A robot's shoulder motor drives its reducer through one pair of spur gears running in oil, and this is the driven gear. The motor's pinion has 26 teeth of module 1.5 at 20°, and its axis lies 60 mm from the reducer's; the reducer's input shaft offers a 20 mm spigot and a flat 50 mm face with six M5 threads on a 38 mm circle. From that face there are 18 mm to the housing's roof. The pinion delivers up to 10 N m in both directions at up to 5,000 rpm, and the mesh may have 0.15 mm of backlash. We build 600 arms a year.

The centre distance settles the teeth: 2 × 60 / 1.5 − 26 = 54, with an outside diameter of 84 mm.

At 10 N m the tooth force is 10 / 0.0195 = 513 N. Over a 14 mm face that means about 560 MPa of contact pressure, close to what unhardened steel stands over a long life. So the gear is 16MnCr5, turned, hobbed, case-hardened and then ground on its flanks, which also holds the backlash. Each flank is thinned so that this gear gives half of the 0.15 mm.

The 20 mm bore centres it on the spigot. Six M5 screws clamp it through 8 mm of metal, with their heads sunk in 6 mm counterbores, so nothing stands out towards the roof and 4 mm remain free.

CAD program (FreeCAD, mm):

```python
"""A2 gear."""

import math
import FreeCAD as App
import Part
from FreeCAD import Vector

Z = Vector(0, 0, 1)
CLEAR = {3: 3.4, 4: 4.5, 5: 5.5, 6: 6.6, 8: 9, 10: 11, 16: 18}


def polar(radius, angle, z=0):
    return Vector(radius * math.cos(math.radians(angle)), radius * math.sin(math.radians(angle)), z)


def ring(z, radius, count):
    return [polar(radius, k * 360 / count, z) for k in range(count)]


MODULE, BACKLASH, GEAR_WIDTH = 1.5, 0.075, 14
A2_TEETH = 54


def tip_radius(teeth):
    return MODULE * (teeth + 2) / 2


A2_GEAR_BORE = 20
A2_GEAR_BOLTS = ring(8, 19, 6)
C = 0.5  # chamfer


def turned(outside, inside, width):
    """A ring chamfered at both ends, outside and in the bore."""
    wheel = Part.makeCylinder(outside / 2, width).cut(Part.makeCylinder(inside / 2, width))
    return wheel.makeChamfer(C, [e for e in wheel.Edges if isinstance(e.Curve, Part.Circle)])


def drill(shape, mouths, d, depth, spot):
    """Through holes down from their mouths; spot is a counterbore over the mouth, (diameter, height)."""
    tools = []
    for p in mouths:
        tools.append(Part.makeCylinder(d / 2, depth + 1, p - Z * (depth + 0.5)))
        tools.append(Part.makeCylinder(spot[0] / 2, spot[1], p))
    return shape.cut(tools)


def half_tooth(radius, teeth, backlash=BACKLASH):
    """Half the angle of a 20 degree involute tooth at that radius."""
    pitch, pressure = MODULE * teeth / 2, math.radians(20)
    roll = math.acos(min(pitch * math.cos(pressure) / radius, 1))
    return math.degrees(math.pi / (2 * teeth) - backlash / (2 * pitch) + math.tan(pressure) - pressure - math.tan(roll) + roll)


def spur_teeth(shape, teeth, z0, z1):
    """Cuts the gaps; a tooth stands on +x."""
    pitch, step = MODULE * teeth / 2, 360 / teeth
    root = pitch - 1.25 * MODULE
    radii = (max(pitch * math.cos(math.radians(20)), root + 0.4), pitch, tip_radius(teeth) + 0.1)
    left = [polar(r, half_tooth(r, teeth), z0) for r in radii]
    right = [polar(r, step - half_tooth(r, teeth), z0) for r in radii]
    foot = half_tooth(radii[0], teeth) + math.degrees(0.3 / root)
    bottom = Part.makePolygon([right[0], polar(root, step - foot, z0), polar(root, foot, z0), left[0]])
    top = Part.makePolygon([left[2], polar(radii[2] + 1, step / 2, z0), right[2]])
    edges = bottom.Edges + [Part.Arc(*left).toShape()] + top.Edges + [Part.Arc(*right[::-1]).toShape()]
    gap = Part.Face(Part.Wire(edges)).extrude(Z * (z1 - z0))
    return shape.cut([gap.rotated(Vector(0, 0, 0), Z, k * step) for k in range(teeth)])


gear = turned(2 * tip_radius(A2_TEETH), A2_GEAR_BORE, GEAR_WIDTH)
gear = gear.rotated(Vector(0, 0, 0), Z, 180 / A2_TEETH)  # the seam falls in a gap
gear = drill(gear, A2_GEAR_BOLTS, CLEAR[5], 8, (10, GEAR_WIDTH - 8))
gear = spur_teeth(gear, A2_TEETH, 0, GEAR_WIDTH)

result = gear
Part.show(result)
```
